Design the deck that holds the controller and battery of a classroom robot. All positions are from its centre, x right and y back.

- It rests on four brass standoffs, 6 mm across flats, at (±40, ±24). M4 x 6 screws go in from above and need at least 2.5 mm of thread. Their heads bear on a ring 5.6 mm across, and pupils may tighten to 1 N m.
- On top sits a 72 x 42 mm circuit board on 2 mm spacers, with bare solder pins 0.9 mm long beneath it. Push rivets of 4 mm hold it at (-32, ±16) and (32, -16). They grip 6.3 to 7.5 mm in all, of which board and spacer take 3.6.
- Underneath, a 35 g lithium battery, 48 x 34 x 10 mm, hangs on an adhesive pad, 40 x 20 x 3 mm, both centred at (3, -6).
- Pupils add parts on an 8 mm grid with M4 screws.
- The front edge may reach y = -32.
- 5,000 a year, with no money for tooling.

Bare solder pins 1.1 mm above the deck ask for an insulator, and no tooling budget asks for a flat, laser-cut piece. Acrylic 3 mm thick does both. It makes the rivets' grip 6.6 mm, inside their range, and leaves 4.5 mm of each screw in the brass, with the washer and longer screw given below.

The plate is 88 x 56 mm. A single rim of 25 holes, 4.2 mm across on the 8 mm grid, includes the four standoff places and gives pupils the rest. Each rim hole keeps 1.9 mm to the edge, also at the corners, whose 4 mm radius is centred on the hole. Three more holes take the rivets. The middle stays whole, so the battery pad sticks to an unbroken face.

The front of the rim, at y = -24, has no holes from x = -24 to 24. The battery's edge lies at y = -23, only 3 mm below the plate, so from x = -16 to 24 a long screw from above would overlap it by 1 mm and could pierce it. At x = -24 the screw would pass its corner by only 1.2 mm, too little for a battery stuck on by hand. The nearest hole left, at (32, -24), keeps a screw 3.1 mm away.

The weak spot is the screw head. At 1 N m it would press 1,250 N / 10.8 mm2 = 116 MPa on the bare plate, 16% more than the roughly 100 MPa that acrylic bears. At 0.4 N m it would be 46 MPa, but pupils may reach 1 N m. So each of these four screws gets a steel washer, 8 mm across and 0.5 mm thick. Spread to a ring 6.6 mm across, the load is then 1,250 N / 19.7 mm2 = 63 MPa under the washer, and 1,250 N / 17.3 mm2 = 72 MPa on the standoff, both within what acrylic bears.

With the washer, an M4 x 6 would have just 2.5 mm in the brass, and less where the sheet runs thick. The designer of the kit's fittings is therefore asked for the four washers and for four M4 x 8 screws in place of the M4 x 6, which leave 4.5 mm.

The model, in FreeCAD:

```python
"""Controller plate."""

import FreeCAD as App
import Part
from FreeCAD import Vector

GRID = 8
PITCH = 2 * GRID
M4_CLEAR = 4.2
ACRYLIC = 3
PLATE_L, PLATE_W, PLATE_R = 88, 56, 4
PLATE_GRID = (5, 3)  # grid steps from the middle to the rim of holes
FRONT_GAP = 3  # grid steps each way from the middle without front holes, where a long screw could reach the battery
MAIN_RIVETS = [(-4 * GRID, -PITCH), (-4 * GRID, PITCH), (4 * GRID, -PITCH)]

nx, ny = PLATE_GRID
rim = [(i * GRID, j * GRID) for i in range(-nx, nx + 1) for j in range(-ny, ny + 1) if abs(i) == nx or j == ny or (j == -ny and abs(i) > FRONT_GAP)]

plate = Part.makeBox(PLATE_L, PLATE_W, ACRYLIC, Vector(-PLATE_L / 2, -PLATE_W / 2, 0))
corners = [e for e in plate.Edges if abs(e.CenterOfMass.z - ACRYLIC / 2) < 1e-6]
plate = plate.makeFillet(PLATE_R, corners)
holes = [Part.makeCylinder(M4_CLEAR / 2, ACRYLIC + 2, Vector(x, y, -1)) for x, y in rim + MAIN_RIVETS]
plate = plate.cut(holes)

result = plate
Part.show(result)
```
